Design the moving weight of a relief valve. It must lift when the pressure below exceeds that above by 45 hPa, with no spring and no control.

Heights are from the seat, a level face round a Ø70 hole:
- A loose sealing ring, Ø78 × 4 with a Ø30.5 bore, lies on the seat. It travels with the weight, held from below by a circlip for 30 mm shafts.
- A fixed guide pin, Ø15.7, hangs on the axis down to 39 mm.
- A fixed stop lies at 101 mm. Lift is 20 mm.
- A bush of static-dissipative PEEK runs on the pin and travels with the weight. Its shank is Ø21.9 × 40; its flange, Ø34 × 3, lies on top and meets the stop. A Ø22.9 barb catches 37 mm below the flange.

Ring, bush and clip weigh 0.05 kg together. Everything enters from above through a Ø84 bore. The gas is solvent vapour, and condensate may collect. 300 a year.

Weight sets the opening pressure: 4,500 Pa × 3,850 mm² = 17.3 N, or nearly 1.8 kg with ring, bush and clip. Height is set too: 101 less 20 of lift, 3 of bush flange and 4 of ring leaves 74 mm. A Ø62 steel body brings the poppet to about 1.75 kg within that height.

I turn it from 304 bar, which withstands the solvents and conducts static charge to the bush. The foot widens to Ø78 to back the whole sealing ring. Below it, a Ø30 spigot has its clip groove 4.2 mm down, so the 4 mm ring hangs loosely.

The pin's hole is Ø18 and 62 mm deep. At full lift the pin reaches 59 mm, so it never touches bottom. A Ø3 cross hole near the floor lets out gas and condensate. Some 0.8 cm³ stays below it in the drill's point, and adds less than 0.1% to the weight. The upper 42 mm are bored Ø22 for the bush, with a Ø23.5 groove for its barb.

The part in CadQuery (millimetres):

```python
"""Valve poppet. z = 0 bears on the sealing ring, 4 mm above the seat. TOP_Z, SEAT_Z and VALVE_Z are heights above the pump's feet."""

import cadquery as cq

BREAK = 0.5
LEAD_IN = 1
NOSE, NOSE_L = 0.4, 1.5  # flare at the mouth of the bush's bore
SHOULDER_R = 2  # in turned corners
FREE_PLAY = 0.2  # of the sealing ring, between foot and clip
TOP_Z = 385
LID_SPIGOT = 10
SEAT_Z = 274
FACING_T, FACING_SPIGOT_D, FACING_SPIGOT_L = 4, 30, 8  # the sealing ring's thickness, and the spigot that carries it
CLIP_D = 35
CLIP_GROOVE_D = 28.6
CLIP_GROOVE_W = 1.6
CLIP_AT = FACING_T + FREE_PLAY
VALVE_PLATE_D, VALVE_PLATE_T, VALVE_CONE, VALVE_D, VALVE_LIFT = 78, 6, 3, 62, 20  # its weight opens it at 45 hPa
PIN_L = 62
PIN_ROOM_D = 18
VENT_D = 3
BUSH_D = 22
BUSH_L = 40
BUFFER_T = 3
BARB = 0.5
BARB_L = 3
BARB_PLAY = 0.5
BUSH_ROOM = BUSH_L + 2
VALVE_Z = SEAT_Z + FACING_T
VALVE_H = TOP_Z - LID_SPIGOT - VALVE_LIFT - BUFFER_T - VALVE_Z
BARB_GROOVE = (BUSH_D + 2 * BARB + BARB_PLAY, VALVE_H - BUSH_L - 2 * BARB_PLAY, VALVE_H - BUSH_L + BARB_L + BARB_PLAY)  # diameter, from, to


def turn(*points):
    """Revolves a half section of (radius, z) about Z."""
    return cq.Workplane("XZ").polyline(points).close().revolve(360, (0, 0), (0, 1))


plate, r, bush, spigot, floor = VALVE_PLATE_D / 2, VALVE_D / 2, BUSH_D / 2, FACING_SPIGOT_D / 2, VALVE_H - BUSH_ROOM
shoulder_z = VALVE_PLATE_T + VALVE_CONE

poppet = (
    turn(
        (0, -FACING_SPIGOT_L),
        (spigot - BREAK, -FACING_SPIGOT_L),
        (spigot, -FACING_SPIGOT_L + BREAK),
        (spigot, 0),
        (plate - BREAK, 0),
        (plate, BREAK),
        (plate, VALVE_PLATE_T),
        (r, shoulder_z),
        (r, VALVE_H - LEAD_IN),
        (r - LEAD_IN, VALVE_H),
        (0, VALVE_H),
    )
    .edges("%CIRCLE")
    .filter(lambda e: abs(e.Center().z - shoulder_z) < 0.01)
    .fillet(SHOULDER_R)
)

clip_groove = (
    cq.Workplane("XY", origin=(0, 0, -CLIP_AT - CLIP_GROOVE_W))
    .circle(CLIP_D / 2)
    .circle(CLIP_GROOVE_D / 2)
    .extrude(CLIP_GROOVE_W)
)

# the pin's room ends in the drill's point
pin_room = turn(
    (0, VALVE_H),
    (PIN_ROOM_D / 2, VALVE_H),
    (PIN_ROOM_D / 2, VALVE_H - PIN_L),
    (0, VALVE_H - PIN_L - 0.3 * PIN_ROOM_D),
)

bush_room = turn((0, floor), (bush, floor), (bush, VALVE_H - NOSE_L), (bush + NOSE, VALVE_H), (0, VALVE_H))

barb_d, barb_z0, barb_z1 = BARB_GROOVE
barb_groove = cq.Workplane("XY", origin=(0, 0, barb_z0)).circle(barb_d / 2).extrude(barb_z1 - barb_z0)

# vents the room under the pin, and drains it down to this hole's lower edge
vent = cq.Workplane("YZ", origin=(0, 0, VALVE_H - PIN_L + VENT_D)).circle(VENT_D / 2).extrude(r + 1)

result = poppet.cut(clip_groove).cut(pin_room).cut(bush_room).cut(barb_groove).cut(vent)
```
